Needed: 30,000 weights a year, to pull the low side of a pool cleaner down.

- Target: at least 160 g under water.
- Datum: floor z = 0, foot's centre x = 0, middle plane y = 0.
- Pocket: runs right through along y. Its outline has the corners (x, z; radius) 114, 48; 2.2 - 121.5, 10.2; 15 - 148, 10.2; 5.5 - 143, 38.5; 6, with the wall standing 0.9 mm inside this outline at y = 0 and opening by 1 degree outward.
- End covers: they seat at y = ±21. Inside a 2 mm rim each is hollow to y = ±23.
- It goes in from one side, before the second cover closes the pocket.
- Jolts several times a second; it must not rattle or rust.
- The maker doesn't handle lead.

Without lead, the pocket has to be filled as fully as possible with steel. A constant section along y suits pressed iron powder: a straight die, two punches, no machining. At this volume the die pays.

The block follows the pocket with 0.2 mm of play at the middle, and more toward the ends, for epoxy, which beds it and stops any rattle. It is 41.6 mm long, and a boss 2 mm high on each end fills the hollow of the cover. In all it is about 32 ml. At 6.8 g/ml that is 220 g, or 188 g under water, over the target.

The end edges have 0.3 mm chamfers that finish in a 0.2 mm flat, so that the punches keep a land and not a knife edge. Sintered steel is porous and would rust, so epoxy powder seals its skin before it is bedded.

CAD program (CadQuery, mm):

```python
"""Ballast."""

import math
import cadquery as cq

CHAMBER = [(114, 48, 2.2), (121.5, 10.2, 15), (148, 10.2, 5.5), (143, 38.5, 6)]
CHAMBER_HALF = 24
CAP_CROWN = 1
CAP_SEAT = 21
CAP_LEDGE = 0.9
CAP_WALL = 2
BALLAST_PLAY, BALLAST_EDGE = 0.2, 0.3  # the play is filled with epoxy


def outline(corners, y, inset=0.0):
    """A closed wire in XZ at y through anticlockwise (x, z, radius) corners, moved in by inset."""
    points = [cq.Vector(*c[:2]) for c in corners]
    arcs = []
    for k, corner in enumerate(corners):
        a = (points[k] - points[k - 1]).normalized()
        b = (points[(k + 1) % len(points)] - points[k]).normalized()
        turn = math.atan2(a.cross(b).z, a.dot(b))
        inward = cq.Vector(-a.y - b.y, a.x + b.x).normalized()
        at = points[k] + inward * (inset / math.cos(turn / 2))
        radius = max(corner[2] - inset, 0.3)
        reach, rise = radius * math.tan(turn / 2), radius * (1 / math.cos(turn / 2) - 1)
        arcs.append((at - a * reach, at + inward * rise, at + b * reach))
    start, middle, end = arcs[0]
    wire = cq.Workplane("XZ", origin=(0, y, 0)).moveTo(start.x, start.y).threePointArc(middle, end)
    for start, middle, end in arcs[1:]:
        wire = wire.lineTo(start.x, start.y).threePointArc(middle, end)
    return wire.close().val()


def across(corners, rows):
    """A side-view outline carried across the robot through (y, inset) rows."""
    return cq.Workplane(obj=cq.Solid.makeLoft([outline(corners, y, inset) for y, inset in rows], True))


half, inset = CAP_SEAT - BALLAST_PLAY, CAP_LEDGE + BALLAST_PLAY
ballast = across(CHAMBER, [(y, inset) for y in (BALLAST_EDGE - half, half - BALLAST_EDGE)])
# The chamfers end in a flat, which leaves the punches a land.
for side in (1, -1):
    ballast = ballast.union(
        across(CHAMBER, [(side * (half - BALLAST_EDGE), inset + 0.2), (side * half, inset + 0.2 + BALLAST_EDGE)])
    )
    # A boss fills the hollow of each cap.
    ballast = ballast.union(
        across(
            CHAMBER,
            [
                (side * half, CAP_WALL + BALLAST_PLAY),
                (side * (CHAMBER_HALF + CAP_CROWN - CAP_WALL - BALLAST_PLAY), CAP_WALL + BALLAST_PLAY + 0.3),
            ],
        )
    )

result = ballast
```
